Single-sided M.2 drives need a soft support beneath them. A cooling pad presses on the drive from above, and the drive's controller is 0.35 mm lower than its flash chips, so the drive must be pushed up gently toward the pad.

Measure from the drive's socket seat, along the drive. The drive is 22 mm wide and held at 0 and at 80 or 110 mm. Its controller is centred at 15.5 mm. The gap between drive and circuit board is 1.5 mm. A temperature strip occupies the gap up to 22 mm. Aim for an upward force of 4 to 7 N.

The user fits the part by hand, and must be able to remove it when changing to a drive with chips underneath. It sees warm, dry air. We need 40,000 a year.

A foam block gives a gentle force over a wide range of gaps, where a solid rubber one would push hard with small errors. I use soft urethane foam with an adhesive face, 2.2 thick in all, cut with a steel-rule die.

In the 1.5 gap it is squeezed by 0.7, about a third. At that squeeze the foam gives roughly 30 kPa. A piece 12 x 16 has 192 mm² and pushes with 0.030 x 192 = 5.8 N, inside the range asked for. The force is to be tested with the chosen foam.

The 12 length lets it sit from 24 to 36 mm along the drive, just past the temperature strip and close to the controller. The 16 width leaves 3 at each side of the drive. Corners of 1.0 radius are less easily picked up and peeled by accident.

CAD program (CadQuery, mm):

```python
"""Cushion. The origin is the centre of its underside, on the circuit board, 30 mm from the drive's socket seat; x runs along the drive and z up toward it."""

import cadquery as cq

PAD_R = 1.0
CUSHION_L = 12.0
CUSHION_W = 16.0
CUSHION_T = 2.2

result = (
    cq.Workplane("XY")
    .rect(CUSHION_L, CUSHION_W)
    .extrude(CUSHION_T)
    .edges("|Z")
    .fillet(PAD_R)
)
```
